On the left column of a dispensing robot, a removable cover houses the air controls. Datum: the column's outer face, the plane of the controls' front, and the floor's underside; sizes in mm.

- Front, all 37 out from the column: regulator, 30 mm neck, 50 up; gauge, 40 mm case, 134 up; lamp, 8 mm, 183 up.
- Tube unions with 12 mm threads. Top: 31 out, 16 back, and 35 out, 42 back. Rear: 49 out, 24 and 177 up.
- A back plate, 2 mm thick on the column, offers M3 nuts 12 out: at the rear 32 and 172 up, in the floor 22 and 80 back. The tabs that hold them face the cover at 103.8 back and 1.2 up; a third tab, 20 out with its face 200.3 up, bears the top under a hand.
- Room: 85 out, 115 deep, 210 high.
- Load: a hand on top, tubes pulled, a knob turned.
- Drips and dust; 300 a year.

The cover has to come off sideways over everything fixed to the column, so it is a five-sided box, open toward the column. I cut it by laser from 1.2 mm DC01, fold the four sides and powder coat it.

It measures 105 deep and 202 high. Its sides are 72 mm long and stop at the back plate, which brings the outside to 74 mm from the column. The gauge's hole keeps at least 14 mm of sheet on either side.

Front and rear run the full height and lap over the ends of top and floor, with 0.5 mm between them. Relief at the outer corners, 3.6 mm, keeps the folds from tearing into each other, so no welding is needed.

Folded sheet alone would let drips in: the 0.5 mm slits at the top's front and rear open upward, the outer corners are open by 3.6 mm, and 2 mm stay open between the top's edge and the column. The drawing therefore calls for a bead of polyurethane sealant inside all four slits and corners after coating, 5 mm wide at most, so that it clears the back plate's tabs. A 3 mm cord of closed-cell foam rubber is pressed into the joint at the column once the cover is on, over the top's whole length, and is squeezed to 2 mm there. It has to be put back each time the cover has been off.

Holes have a little play: 30.5 for the regulator, 40.5 for the gauge, 8.2 for the lamp and 12.3 for the unions. Four 3.4 mm holes, two in the rear and two in the floor, take the screws.

The model, in CadQuery:

```python
"""Air box. Its x runs from the cover's outer wall toward the column, whose face lies at x = 74; y runs back from the front and z up from the floor's underside."""

import cadquery as cq

TOP_Z = 490
BOX_W = 74
BOX_D = 105
BOX_H = 202
BOX_Y = 230
BOX_T = 1.2
BOX_BACK_T = 2
BOX_X = BOX_W / 2
LAMP_Z, GAUGE_Z, REGULATOR_Z = 471, 422, 338
CLEARANCE = {3: 3.4, 4: 4.5, 5: 5.5, 6: 6.6}


def block(xs, ys, zs):
    return (
        cq.Workplane("XY")
        .box(xs[1] - xs[0], ys[1] - ys[0], zs[1] - zs[0], centered=False)
        .translate((xs[0], ys[0], zs[0]))
    )


BOX_LOW, BOX_IN = TOP_Z - BOX_H, BOX_W - BOX_BACK_T
TOP_UNIONS = [(BOX_X + 6, 16), (BOX_X + 2, 42)]
REAR_UNIONS = [(BOX_X - 12, z - BOX_LOW) for z in (465, 312)]  # cartridge air and air inlet
BOX_REAR_SPOTS = [(BOX_W - 12, z - BOX_LOW) for z in (320, 460)]
BOX_FLOOR_SPOTS = [(BOX_W - 12, y - BOX_Y) for y in (252, 310)]
BOX_RELIEF, BOX_GAP = 3 * BOX_T, 0.5  # corners and slits, sealed from inside after coating


def channel_outline(plane, width, t):
    """A channel with legs BOX_IN long along x, bent to a radius of one thickness."""
    return (
        plane.moveTo(BOX_IN, 0)
        .lineTo(2 * t, 0)
        .tangentArcPoint((-2 * t, 2 * t))
        .lineTo(0, width - 2 * t)
        .tangentArcPoint((2 * t, 2 * t))
        .lineTo(BOX_IN, width)
        .lineTo(BOX_IN, width - t)
        .lineTo(2 * t, width - t)
        .tangentArcPoint((-t, -t))
        .lineTo(t, 2 * t)
        .tangentArcPoint((t, -t))
        .lineTo(BOX_IN, t)
        .close()
    )


box = channel_outline(cq.Workplane("XY", origin=(0, 0, BOX_RELIEF)), BOX_D, BOX_T).extrude(BOX_H - 2 * BOX_RELIEF)
box = box.union(
    channel_outline(cq.Workplane("XZ", origin=(0, BOX_RELIEF, 0)), BOX_H, BOX_T).extrude(2 * BOX_RELIEF - BOX_D)
)
for y in (0, BOX_D - BOX_T):  # front and rear lap over top and floor
    box = box.union(block((BOX_RELIEF, BOX_IN), (y, y + BOX_T), (0, BOX_H)))
for z in (0, BOX_H - BOX_T):
    box = box.union(block((BOX_RELIEF, BOX_IN), (BOX_T + BOX_GAP, BOX_D - BOX_T - BOX_GAP), (z, z + BOX_T)))

front = cq.Workplane("XZ")
rear = cq.Workplane("XZ", origin=(0, BOX_D, 0))
top = cq.Workplane("XY", origin=(0, 0, BOX_H))
floor = cq.Workplane("XY")

for z, d in ((LAMP_Z, 8.2), (GAUGE_Z, 40.5), (REGULATOR_Z, 30.5)):
    box = box.cut(front.pushPoints([(BOX_X, z - BOX_LOW)]).circle(d / 2).extrude(-BOX_T, combine=False))
box = box.cut(top.pushPoints(TOP_UNIONS).circle(12.3 / 2).extrude(-BOX_T, combine=False))
box = box.cut(rear.pushPoints(REAR_UNIONS).circle(12.3 / 2).extrude(BOX_T, combine=False))
box = box.cut(rear.pushPoints(BOX_REAR_SPOTS).circle(CLEARANCE[3] / 2).extrude(BOX_T, combine=False))
box = box.cut(floor.pushPoints(BOX_FLOOR_SPOTS).circle(CLEARANCE[3] / 2).extrude(BOX_T, combine=False))

result = box
```
